- Rear half of the round cover that hides a robot's pedestal and the cable loop about it.
- Datum: the turning axis and the floor.
- Base: the foot's top is at 32 mm. A ring of Ø530 rises from it to 54 mm, with M6 threads at 43 mm height, at ±27° and ±81° from straight back.
- Four 9 mm holes in the foot drain the room inside the cover.
- The front half meets this one on the cross line through the axis.
- The cable loop sweeps out to radius 258.
- Above, a turning skirt of 560 mm bore overlaps from 365 mm up, under a turning plate at 475 mm.
- A Ø48 conduit comes in from behind, 17° to the left of the middle as seen from behind, and 89 mm up. Nuts on the box wall behind it fill a 75 mm circle.
- It goes on after the robot is built, but before the boxes behind it and the skirt.
- Dust, splashes, the odd knock. 300 a year.

A half cylinder of sheet can be brought in from behind once the robot stands. The boxes and the skirt must follow it, as they would bar its way. I laser it flat from DC01, holes included, then roll and paint it.

The outside is 536 mm and the sheet 3 mm, so it sits on the Ø530 ring. Inside, it clears the cable loop by 7 mm; outside, it clears the skirt by 12 mm. It is screwed only at the foot and stands free for 416 mm above the ring. That is why I take 3 mm: it is 3.4 times as stiff in bending as 2 mm.

It runs from 32 to 470 mm, 5 mm short of the turning plate and well up inside the skirt, so splashes have no straight way in over the top.

The arc is 179.6°, which leaves about 2 mm at each seam for the scatter of rolling. For the same reason the four M6 screws have 7 mm holes. One 78 mm hole lets the conduit through and clears the nuts. Some spray can get in round the conduit and by the seams below the skirt; it runs off through the drain holes in the foot.

CAD program (build123d, mm):

```python
"""Rear drum."""

import math
from typing import NamedTuple
from build123d import *

PITCH = {3: 0.5, 4: 0.7, 5: 0.8, 6: 1, 8: 1.25, 10: 1.5, 12: 1.75, 16: 2, 20: 2.5}  # ISO 261, coarse
X, Y, Z = Vector(1, 0, 0), Vector(0, 1, 0), Vector(0, 0, 1)


class Holes(NamedTuple):
    """Like holes in a face, whose z points out of the metal. kind: drill, tap or ream. sunk: a counterbore's diameter and depth."""

    face: Plane
    at: list
    d: float
    depth: float
    kind: str = "drill"
    through: bool = False
    sunk: tuple = (0, 0)


def face(origin, out, x=None):
    """The plane at origin that looks along out."""
    return Plane(origin, x_dir=x or (Y if abs(out.X) > 0.9 else X), z_dir=out)


def polar(r, angle):
    return r * math.cos(math.radians(angle)), r * math.sin(math.radians(angle))


def radial(r, angle, z):
    """A face on a cylinder about z."""
    return face((*polar(r, angle), z), Vector(*polar(1, angle)), Z)


MIDDLE = [(0, 0)]
CLAMP_HEIGHT = 35
GLAND_D = 78
FOOT_HEIGHT = 32
DRUM_D, DRUM_TO, DRUM_SCREWS_AT = 536, 470, 43
DRUM_SHEET = 3
DRUM_SPIGOT = 54
SHELL_SPAN, SHELL_SCREWS = 179.6, (-81, -27, 27, 81)  # degrees
SHELL_HOLE = 7
BOX_LIFT = 4
INLET_AT, INLET_ANGLE = DRUM_SPIGOT + CLAMP_HEIGHT - BOX_LIFT, -17


def outline(corners):
    """A polygon through (x, y), or (x, y, radius) where the corner is rounded."""
    with BuildSketch() as sketch:
        with BuildLine():
            Polyline(*[c[:2] for c in corners], close=True)
        make_face()
        for c in corners:
            if len(c) > 2:
                fillet(sketch.vertices().sort_by_distance((*c[:2], 0))[0], c[2])
    return sketch.sketch


def turned(profile, on=Plane.XY, mode=Mode.ADD):
    """Revolves a half section of (radius, z) about a face's z."""
    revolve(face(on.origin, -on.y_dir, on.x_dir) * outline(profile), Axis(on.origin, on.z_dir), mode=mode)


def pilot_drill(holes):
    """Diameter and full depth of the drill that goes first."""
    if holes.kind == "tap":
        return round(holes.d - PITCH[holes.d], 1), holes.depth + (0 if holes.through else 3 * PITCH[holes.d])
    if holes.kind == "ream":
        return round(holes.d) - (0.15 if holes.d < 8 else 0.25), holes.depth + (0 if holes.through else 1)
    return holes.d, holes.depth


def drill(*patterns):
    """Cuts holes; blind ones end in the drill's point."""
    tools = []
    for holes in patterns:
        (core, deep), (wide, sunk), r = pilot_drill(holes), holes.sunk, holes.d / 2
        mouth = [(0, 1), (wide / 2, 1), (wide / 2, -sunk), (r, -sunk)] if sunk else [(0, 1), (r, 1)]
        wall = [(r, -holes.depth), (core / 2, -holes.depth), (core / 2, -deep)] if deep > holes.depth and r - core / 2 > 0.1 else [(r, -deep)]
        with BuildPart() as tool:
            turned([*mouth, *wall, (0, -deep - (0 if holes.through else 0.3 * core))])
        tools += [holes.face.location * Pos(*at) * tool.part for at in holes.at]
    add(tools, mode=Mode.SUBTRACT)


def half_shell(d, wall, z0, z1, screws_at):
    section = Rot(0, 0, -SHELL_SPAN / 2) * (Plane.XZ * outline([(d / 2 - wall, z0), (d / 2, z0), (d / 2, z1), (d / 2 - wall, z1)]))
    revolve(section, Axis.Z, SHELL_SPAN)
    drill(*[Holes(radial(d / 2, a, screws_at), MIDDLE, SHELL_HOLE, 2 * wall, through=True) for a in SHELL_SCREWS])


with BuildPart() as part:
    half_shell(DRUM_D, DRUM_SHEET, FOOT_HEIGHT, DRUM_TO, DRUM_SCREWS_AT)
    drill(Holes(radial(DRUM_D / 2, INLET_ANGLE, INLET_AT + BOX_LIFT), MIDDLE, GLAND_D, 3 * DRUM_SHEET, through=True))

result = part.part
```
